A spring of up to 14.1 kN sits in a robot's upper arm and pushes toward the shoulder. This part carries that force into the shoulder housing and guides the slider that draws the spring down.

Measure from the housing's seat, upward along the arm. The seat surrounds a 64 mm hole, 18.5 mm deep. The slider runs in two bushes, each 60 mm outside and 60 mm long, which fill the length from -10.5 to 109.5. It presses sideways with up to 3.6 kN. At its highest it reaches 120.5 across its full width.

The spring's seat rests on the upper end, at 126.5, and has a 60 mm plug 5 mm long. A guide tube, 70 mm outside and 66 mm inside, starts at 101.5 and must line up with this part.

On one side there is only 36 mm of room from the axis. We build 200 a year.

Both bushes must lie on one line or the slider binds. They therefore share one 60 mm bore, finish-bored in a single pass through the whole part. It is turned from 6061-T6 tube.

Outside, three steps do the locating. The lowest, 64.05 mm across and 10.5 mm long, is pressed into the housing and sets the axis. Above it the body grows to 70 mm, which stays 1 mm inside the room and makes a shoulder for the spring force. On about 522 mm² of contact, 14.1 kN gives 27 MPa, which an aluminium housing can bear.

The top 25 mm is reduced to 65.6 mm, so the guide tube slides over it with a 0.2 mm glue line and continues the outside flush. The wall there is 2.8 mm, and the spring force compresses it by about 26 MPa.

The bore runs on past the bushes, which leaves room for the slider at the top of its stroke and for the spring seat's plug.

The part in CadQuery (millimetres):

```python
"""Spring cylinder. z runs up along the arm from the shoulder joint's axis; the housing's seat, the brief's zero, is at 134.5."""

import cadquery as cq

EDGE = 0.5
PRESS = 0.025  # a pressed spigot is so much larger in radius than its bore
TUBE_BOND = 0.2

CROSSHEAD_BUSH = (60, 60)  # two dry-running PTFE bushes ISO 3547, whose steel backs keep their press fit: diameter, length
CYLINDER = (70, 64, 124, 261)  # diameter, pilot, lower and upper end along the arm
GUIDE = (70, 2, 236, 856)

SPIGOT = 3
LOWER_FACE = 138


def spring_cylinder():
    (d, pilot, low, top), (guide_d, wall, guide, _) = CYLINDER, GUIDE
    seat, bore, spigot = LOWER_FACE - SPIGOT - EDGE, CROSSHEAD_BUSH[0] / 2, guide_d / 2 - wall - TUBE_BOND
    return (
        cq.Workplane("XY", origin=(0, 0, low))
        .circle(pilot / 2 + PRESS).extrude(seat - low)
        .faces(">Z").workplane().circle(d / 2).extrude(guide - seat)
        .faces(">Z").workplane().circle(spigot).extrude(top - guide)
        .faces(">Z").workplane().hole(2 * bore)
        .faces("<Z or >Z").edges().chamfer(EDGE)
        .edges(cq.selectors.RadiusNthSelector(-1)).chamfer(EDGE)
    )


result = spring_cylinder()
```
